Between neighbouring shells of a robot's wrist there is a 2.5 mm gap that has to be closed against drips of melted ice and wiping cloths. Each arm has five such gaps, so 1500 rings a year.

The lower shell ends in a flat face; take that as z = 0. A spigot 73.9 mm across stands up through it. The upper shell's end face lies at z = 2.5, from 75 to 84 mm in diameter, and both shells are 84 mm outside. Nothing may stand proud of them.

At three of the gaps the upper shell turns against the lower one, at up to 180°/s and both ways. At the other two it stands still. One ring must serve both. It has to stay put on the lower shell while the next one is brought up, and it mustn't drag noticeably on the joint.

A plain square ring squeezed across the gap would seal, but it would also rub hard on every turning joint. I mould a profile instead, in NBR: a body that stays with the lower shell and a thin lip that reaches the upper one.

The body is 1.3 mm high and lies on the flat face. Its inner skirt is moulded 1.2% smaller than the spigot, so it grips by itself and can't fall off during assembly.

From the body a lip leans outward to 3.1 mm, which is 0.6 mm more than the gap. The upper shell bends it down instead of compressing it, so the force stays low, and the lip follows small errors in the gap. It points outward, so drips meet its edge before they reach the joint.

At 180°/s the lip slides at 0.041 × π = 0.13 m/s, which is slow for rubber; its wear still wants a test.

The outside is moulded 82.2 mm across, but it doesn't stay so. On the spigot the skirt opens by 73.9 − 73.0 = 0.9 mm, and the solid body passes about 0.8 mm of that on to the outside. That makes 83.0 mm. The lip moves out about 0.2 mm more all round when it is bent down, to about 83.4 mm across, which is 0.3 mm inside the shells. A ring moulded at 83.4 mm would look small enough, but on the spigot its body would grow to 84.2 mm and stand 0.1 mm proud of the shells all round, and its lip would stand out further.

The model, in build123d:

```python
"""Small seam ring."""

from types import SimpleNamespace
from build123d import *

SEAM = 2.5  # gap between two shells, shut by a rubber ring
LIP_SQUEEZE, STRETCH = 0.6, 0.012  # of a seam ring's lip and skirt
SPIGOT_PLAY = 0.1  # on the diameter of a spigot in its socket
BULKHEAD = 6
LONG_PILLAR = 18
BOARD_T = 1.6
RING_H = 4.9
RING_GAP = 1.4
HUB_LIP, HUB_SOCKET = 1, 4.5  # the motor's hub sits on the shaft's end by a lip, the output's on the tube's end by the floor of its socket
LEG_H = 23.5
DECK_T = 2.5
DECK_GAP = 3.5
KERB_W = 1.3
TUBE_BEARING_H, TUBE_BEARING_W = 3, 4  # section of the bearings 6701 and 6702
GUARD_PLUG = 4.5
GUARD_COLLAR = 1
LINER_T = 0.3
LINER_PLAY = 0.1


def joint_size(**sizes):
    """One size of joint, with the levels of its stack worked out from the output to the cap."""
    j = SimpleNamespace(**sizes)
    j.r = j.d / 2
    j.blend = j.neck - j.band  # where the neck's blend ends and its socket's floor lies
    j.spigot_r = (j.socket - SPIGOT_PLAY) / 2
    j.spigot_l = SEAM + j.band
    j.tube_z = -j.spigot_l - j.boss + 2
    j.front_z = j.spline_z - 0.3 - j.bearing_w
    j.cam_top = j.spline_z + j.spline_w + 2
    j.seat = j.spline_z + j.gear_l
    j.stack_z = j.seat + BULKHEAD + 1 + j.coil
    j.plate_z = j.stack_z + j.stack + j.coil + 1
    j.pad_z = j.plate_z + 3
    j.brake_z = j.pad_z + j.web
    j.rear_z = j.brake_z - j.bearing_w
    j.reader_z = j.brake_z + LONG_PILLAR
    j.motor_code_z = j.reader_z - RING_GAP
    j.shaft_top = j.motor_code_z - HUB_LIP
    j.code_z = j.reader_z + BOARD_T + RING_GAP
    j.deck_z = j.brake_z + LEG_H + DECK_T
    j.drive_z = j.deck_z + DECK_GAP
    j.steady_z, j.steady_d = j.code_z + RING_H + 1.3, j.tube + 2 * TUBE_BEARING_H  # the cable tube's bearing
    j.guard_z = j.steady_z + TUBE_BEARING_W
    j.tube_top = j.code_z + HUB_SOCKET
    j.cable_r = (j.tube - 2 - LINER_PLAY) / 2 - LINER_T
    j.prong_z = j.guard_z + GUARD_PLUG + GUARD_COLLAR
    j.kerb_r, j.hub_r = j.brake_d / 2 + KERB_W, j.steady_d / 2 + 1.5
    j.cap_screw_r, j.lip_r, j.recess_r = (j.cap / 2 + more for more in (2.8, 3.5, 6.3))
    return j


LARGE = joint_size(
    name="Large", d=108, neck_z=57, neck=67, face=119, edge=1.5, ring=104, cap=87, rise=6.5,
    band=11, socket=96, screws=10, screw=4, screw_l=10, screw_z=5.1, boss=6, tube=15, shaft_bore=16, shaft_holes=8, link_bore=84, relief=1, clip=4, clip_at=72,
    gear=20, gear_d=90, gear_l=29, gear_grip=20.5, gear_pcd=84, gear_screws=12, race=73, teeth_d=52,
    spline_z=-1.5, spline_d=70, spline_w=7.5, out_pcd=62, out_screws=16, out_screw_l=16,
    cam_bore=21, cam_pcd=27.5, cam_screw=3, cam_screw_l=10, journal=20, bearing_d=32, bearing_w=7, spring_h=1.6, spring_free=3.3, spring_w=3.4, spring_t=0.4, land=35,
    stator=70, stator_bore=51, stack=14, coil=5, rim=2, rotor_bore=40, web=5, brake_d=58,
    post_r=39.5, plate_r=43.5, flat_x=38, flat_y=35.7, way_r=10.5, leg_y=12, bridge_y=22, code_d=56, pole_pairs=64, phases="UVW",
    leg_sunk=5,  # counterbores that keep the heads of the board carrier's screws below its deck
    ratio=120, rated=64, peak=113, amps=6.8, preload=90,  # the gear's limits for lasting and repeated load; the peak takes 12 A
)
SMALL = joint_size(
    name="Small", d=84, neck_z=49, neck=53, face=99, edge=2, ring=79, cap=65, rise=7,
    band=9, socket=74, screws=8, screw=3, screw_l=8, screw_z=4.5, boss=3.5, tube=12, shaft_bore=12.6, shaft_holes=0, link_bore=64, relief=2, clip=3, clip_at=90,
    gear=14, gear_d=70, gear_l=23.5, gear_grip=15.5, gear_pcd=64, gear_screws=8, race=53, teeth_d=36,
    spline_z=0, spline_d=50, spline_w=6, out_pcd=44, out_screws=8, out_screw_l=16,
    cam_bore=16, cam_pcd=20, cam_screw=2, cam_screw_l=8, journal=15, bearing_d=24, bearing_w=5, spring_h=1.2, spring_free=2.3, spring_w=2.4, spring_t=0.35, land=25,
    stator=50, stator_bore=35, stack=8, coil=4, rim=1.6, rotor_bore=26, web=3.5, brake_d=44,
    post_r=29, plate_r=33, flat_x=28, flat_y=26.3, way_r=8.5, leg_y=10, bridge_y=15, code_d=30, pole_pairs=32, phases="WVU",
    leg_sunk=4.5,  # the carrier's screws end flush with the bearing plate, clear of the cast motor sleeve
    ratio=100, rated=7.8, peak=28, amps=1.4, preload=65,  # the gear's ratings; the peak takes 5 A
)


def section(outer, inner=()):
    """The half section of a round piece. Both lists run upward in (r, z); a third number is the radius of an arc to that point, clockwise if positive."""
    with BuildSketch(Plane.XZ) as half:
        with BuildLine():
            for side in (outer, inner):
                for a, b in zip(side, side[1:]):
                    RadiusArc(a[:2], b[:2], b[2]) if len(b) > 2 else Line(a[:2], b[:2])
            if inner:
                Line(outer[0][:2], inner[0][:2])
            Line(outer[-1][:2], (inner[-1] if inner else outer[0])[:2])
        make_face()
    return half.sketch


def turned(outer, inner=()):
    with BuildPart() as piece:
        revolve(section(outer, inner), Axis.Z)
    return piece.part


def seam_ring_profile(j):
    """As moulded: it lies on the socket's end face, its inner edge, the skirt, grips the spigot, and the next shell bends its lip down."""
    r, skirt, body, tip = j.r - 0.9, (1 - STRETCH) * j.spigot_r, 1.3, SEAM + LIP_SQUEEZE  # r leaves room for the stretch on the spigot and for the bent lip
    return [(r, 0), (r, body), (r - 1.6, body), (r, tip - 0.7), (r - 0.55, tip)], [(skirt, 0), (skirt, 0.9), (j.spigot_r + 0.2, body), (r - 3.3, body)]


LARGE.sockets = {"J1": (31, 1), "J2": (31, 13), "J6": (10, -24), "J7": (31, -13), "J8": (19.5, 12)}
SMALL.sockets = {"J1": (22, 0), "J2": (22, 8.5), "J6": (6.5, -21), "J7": (23, -9), "J8": (13.5, -13)}
LARGE.tie_at, SMALL.tie_at = (6, -0.5, 5.5), (5.2, -1, 8)  # the bundle, from the foot of its tie post
LARGE.tails = {"J1": 43, "J2": 27, "J6": 40, "J7": 64, "J8": 33}  # from each plug to its tie
SMALL.tails = {"J1": 33, "J2": 22, "J6": 34, "J7": 51, "J8": 32}

result = turned(*seam_ring_profile(SMALL))
```
